A needle valve's stem rises as it opens, and this part ends its travel. It drops into the valve's neck from above and rests on a ledge, our height zero, which is 14.9 to 17 mm across. The bore above the ledge is 17 mm and opens by 0.6° per side.

The stem's 11.5 mm shank turns and slides through the part. Its 14.3 mm collar comes up from below and must halt at zero. Liquid at up to 12.4 bar pushes the stem up with 129 N, and the stem's thread adds to that under a drive torque of up to 1.2 N m.

Above sits the packing, pressed down by a nut. Its underside is a 45° cone, 12.4 mm across at height 1.8 and widening to the bore. The collar's push must not loosen the seal.

The part is wetted by HF, HCl, sulphuric acid and pure water, up to 148 °C, so no metal, filler or pigment. We need 3,000 a year.

The stop is a plain ring, injection moulded in natural PFA, which bears these acids at 148 °C without filler or pigment.

Its upper side is a 45° funnel that takes the packing's cone. The packing therefore clamps the ring on the ledge, and no thread or clip is needed in the liquid. When the collar pushes up, the funnel wedges the packing harder against the stem, so the thrust tightens the seal.

The bore is 11.8 mm, 0.15 clear of the shank all round. That leaves the collar a ring 1.25 mm wide to bear on, or 51 mm², and the liquid's 129 N gives 2.5 MPa there, before the thread's push is added. The foot is 1.5 mm thick at the bore.

The thread's push is the larger. With friction of 0.1 in the thread and under the collar, 1.2 N m adds about 640 N, which makes 770 N in all, or 15 MPa. PFA yields at about 14 MPa at room temperature and at far less at 148 °C, so the ring does not bear a stall at full torque. Shank and neck leave no room for a much wider face. The drive's designer is therefore asked to end the opening by travel, 2.75 turns up from the seat and a quarter turn (0.6 mm) short of the ring, so that the collar meets it only if that fails. The motor's Hall sensors can count these turns, and after a loss of power the drive must first shut the valve to find the seat again. The needle's tip still rises clear of the 4 mm orifice. A ring that has taken such a stall must be replaced.

The funnel ends at 16 mm across, which keeps a rim about 0.5 mm wide instead of a feather edge. The outside grows from 16.85 to 16.95 mm, following the taper of the neck, so the ring drops in freely and stays centred.

CAD program (CadQuery, mm):

```python
"""Stem stop. The packing sits in its funnel and clamps it on the ledge; the collar's thrust can only wedge the packing tighter."""

import cadquery as cq

GLAND_D = 17
RING_BORE = 11.8
STOP_FOOT = 1.5
FUNNEL_D = 16


def revolved(*outline):
    """A round body from its outline of (diameter, z)."""
    return (
        cq.Workplane("XZ")
        .polyline([(d / 2, z) for d, z in outline])
        .close()
        .revolve(360, (0, 0), (0, 1))
    )


high = STOP_FOOT + (FUNNEL_D - RING_BORE) / 2

result = revolved((RING_BORE, 0), (GLAND_D - 0.15, 0), (GLAND_D - 0.05, high), (FUNNEL_D, high), (RING_BORE, STOP_FOOT))
```
